- The stiff inside of a robotic fingertip, hinged to the finger and pulled shut by a wire rope.
- Datum: hinge axis, y toward the back of the hand, z to the tip; mm.
- Hinge: fixed 3 mm steel pin across a fork 10.3 wide. The fork's floor lies 7.7 below the axis; its ears are round, 4.7 in radius. The tip turns 94°.
- Rope: eye 3.9 wide on a 2 mm dowel, 10 long, at (y,z) (−4.3,2.5). The dowel is fixed in this part.
- A return spring, 5 across and 4.2 wide, sits round the hinge pin. One leg must push on this part.
- A soft skin, at least 1.5 thick, covers it from z 5.5. Its outside is 14 wide and 13.8 deep, ends at z 43 and curves 10.7 toward the palm.
- Load: 10 N at (−10,36) in any direction; rope up to 130 N, with the finger bent. A wrench gives four times that at the tip, and up to 830 N in the rope, once: then a shear pin in the finger's drive lets go.
- Quantity: 400 a year.

A curved, tapering body with a slotted hub would need a costly mould. At 400 a year it is laser-sintered from AlSi10Mg, and only the pin holes are reamed. It weighs some 8 g, 5 more than in nylon.

The hub is 9.8 mm wide, 0.25 mm clear of the fork at each side. A slot 4.5 mm wide takes both the rope's eye and the spring. What remains is two cheeks of 2.65 mm. Bare aluminium would gall on the steel pin, so a bush of fibre-filled bearing polymer, 3 x 4.5 and 2.6 long, is pressed into the 4.5 mm bore of each cheek. The pin loads the two with about 140 N / (5.2 x 3) = 9 MPa, and some 56 MPa in a wrench, where such bushes bear about 80 at rest. Each stands 0.15 mm out of its cheek, 0.05 more than the dowel's ends, so that polymer and not metal rubs on the fork.

The dowel is pressed into holes reamed to 1.98 mm, in a lug of 2.9 mm radius. The slot's floor at y 2.8 lies just behind the spring's coil, so the short leg rests on the metal.

The dowel decides the material. It bears on 5.3 x 2 mm of the cheeks: 12 MPa at 130 N, but 78 MPa at the 830 N of a wrench. Sintered PA12 would be lighter and cheaper, but it bears about 48, and a wrench would crush the dowel's holes. The aluminium yields at some 200 MPa.

Beyond z 5.5 the body follows the skin's outside, 2.1 mm within it, and ends at z 40.9. The 2.1 is measured across the body. Square to the surface, the curve leaves 1.6 mm of skin at the back of the round end; 1.7 across the body would leave only 1.3 there, 0.2 less than asked.

CAD program (CadQuery, mm):

```python
"""Distal core, of laser-sintered AlSi10Mg."""

import math
import cadquery as cq

PRESS = 0.02  # the dowel's holes are so much smaller than the dowel
FINGERS = {  # knuckle x, knuckle z, splay, proximal length, distal length, flexion as it stands
    "index": (31.5, 88, 1.5, 49, 43, 65),
    "middle": (10, 92, 0, 49, 43, 0),
    "ring": (-11.5, 90, -2, 49, 34, 0),
    "little": (-33, 84, -4, 42, 30, 0),
}
CORE_W = 9.8
LINK_PIN = 2
DISTAL_PIN = (-4.3, 2.5)  # from the middle joint
LUG_R = 2.3
TIP_FROM, SKIN, CORE_HUB, CORE_FLOOR, CORE_SLOT = 5.5, 2.1, 5.5, 2.8, 4.5  # the skin is measured across the body
CORE_BORE = 4.5  # for a polymer bush in each cheek, 3 x 4.5 and 2.6 long
CORE_SIDE = [(0, 0, CORE_HUB), (CORE_HUB + 0.5, TIP_FROM, 0), (-CORE_HUB + 0.5, TIP_FROM, 0), (*DISTAL_PIN, LUG_R + 0.6)]
FAR = 120


def belt(plane, *wheels):
    """The outline of a band laid anticlockwise round wheels (x, y, radius). Radius 0 is a corner, a negative one a hollow."""
    runs = []
    for (x, y, r), (u, v, s) in zip(wheels, wheels[1:] + wheels[:1]):
        heading = math.atan2(v - y, u - x) + math.asin((r - s) / math.hypot(u - x, v - y))
        out = (math.sin(heading), -math.cos(heading))
        runs.append(((x + out[0] * r, y + out[1] * r), (u + out[0] * s, v + out[1] * s), s))
    outline = cq.Workplane(plane).moveTo(*runs[0][0])
    for (_, end, radius), (following, _, _) in zip(runs, runs[1:] + runs[:1]):
        outline = outline.lineTo(*end)
        if radius:
            outline = outline.tangentArcPoint(following, relative=False)
    return outline.close()


def section(z, x0, x1, y0, y1, n, mid, count=32):
    points = []
    for k in range(count):
        c, s = math.cos(2 * math.pi * (k + 5) / count), math.sin(2 * math.pi * (k + 5) / count)
        r = (abs(c) ** n + abs(s) ** n) ** (-1 / n)
        points.append(cq.Vector((x0 + x1) / 2 + (x1 - x0) / 2 * r * c, mid + (y1 - mid if s > 0 else mid - y0) * r * s, z))
    return cq.Wire.assembleEdges([cq.Edge.makeSpline(points, periodic=True, parameters=list(range(count + 1)))])


def even(rows, count=22):
    """Rows at even steps, on curves that pass through the given ones and never overshoot them."""
    steps = [math.hypot(b[0] - a[0], max(abs(v - u) for u, v in zip(a[1:5], b[1:5]))) for a, b in zip(rows, rows[1:])]
    rates = [[(v - u) / h for u, v in zip(a, b)] for a, b, h in zip(rows, rows[1:], steps)]
    slopes = [rates[0], *([2 * p * q / (p + q) if p * q > 0 else 0 for p, q in zip(a, b)] for a, b in zip(rates, rates[1:])), rates[-1]]
    out = []
    for i in range(count):
        s, k = i * sum(steps) / (count - 1), 0
        while k < len(steps) - 1 and s > steps[k]:
            s, k = s - steps[k], k + 1
        t, h = s / steps[k], steps[k]
        out.append([(1 + 2 * t) * (1 - t) ** 2 * a + t * (1 - t) ** 2 * h * p + t * t * (3 - 2 * t) * b + t * t * (t - 1) * h * q for a, b, p, q in zip(rows[k], rows[k + 1], slopes[k], slopes[k + 1])])
    return out


def body(rows, wall=0, dome=0, past=(0, 0), bow=0):
    """A smooth solid lofted along Z. wall: the same, so much smaller. dome: the depth of a round far end. past: how far it runs on at each end. bow: how far its end curves toward -Y."""
    start, end = rows[0][0], rows[-1][0]
    rows = [[*r[:6], r[6] if len(r) > 6 else (r[3] + r[4]) / 2] for r in rows]
    near = [(rows[max(k - 1, 0)], rows[min(k + 1, len(rows) - 1)]) for k in range(len(rows))]
    rows = [[r[0], *(r[i] + wall * math.hypot(1, (b[i] - a[i]) / (b[0] - a[0])) * (1 if i % 2 else -1) for i in range(1, 5)), *r[5:]] for r, (a, b) in zip(rows, near)]
    rows[0][0] -= past[0]
    rows[-1][0] += past[1]
    if dome:
        z, x0, x1, y0, y1, n, mid = rows.pop()
        x = (x0 + x1) / 2
        for f in (1, 0.98, 0.93, 0.85, 0.72, 0.55, 0.35, 0.12):
            rows.append([z - dome + (dome - wall) * math.sqrt(1 - f * f), x + (x0 - x) * f, x + (x1 - x) * f, mid + (y0 - mid) * f, mid + (y1 - mid) * f, n, mid])
    sections = []
    for z, x0, x1, y0, y1, n, mid in even(rows):
        sag = bow * ((z - start) / (end - start)) ** 2
        sections.append(section(z, x0, x1, y0 - sag, y1 - sag, n, mid - sag))
    return cq.Solid.makeLoft(sections)


def tip_body(finger, wall=0):
    length = FINGERS[finger][4]
    rows = [(TIP_FROM, -6.9, 6.9, -5.6, 6.8, 2.8), (11, -7, 7, -6.8, 7, 2.8), (0.6 * length, -6.8, 6.8, -6.8, 7, 2.6), (length, -6.3, 6.3, -6, 6.4, 2.4)]
    return body(rows, wall, dome=6, past=(bool(wall), 0), bow=length / 4)


finger = "middle"

above = cq.Workplane("XY", origin=(0, 0, TIP_FROM)).box(FAR, FAR, FAR, centered=(True, True, False))
tip = cq.Workplane(obj=tip_body(finger, SKIN)).intersect(above)

core = (
    belt("YZ", *CORE_SIDE)
    .moveTo(0, 0)
    .circle(CORE_BORE / 2)
    .moveTo(*DISTAL_PIN)
    .circle((LINK_PIN - PRESS) / 2)
    .extrude(CORE_W / 2, both=True)
)

# room for the tendon's eye and the spring
slot = cq.Workplane("XY", origin=(0, CORE_FLOOR - FAR, TIP_FROM - FAR)).box(CORE_SLOT, FAR, FAR, centered=(True, False, False))

result = tip.union(core).cut(slot)
```
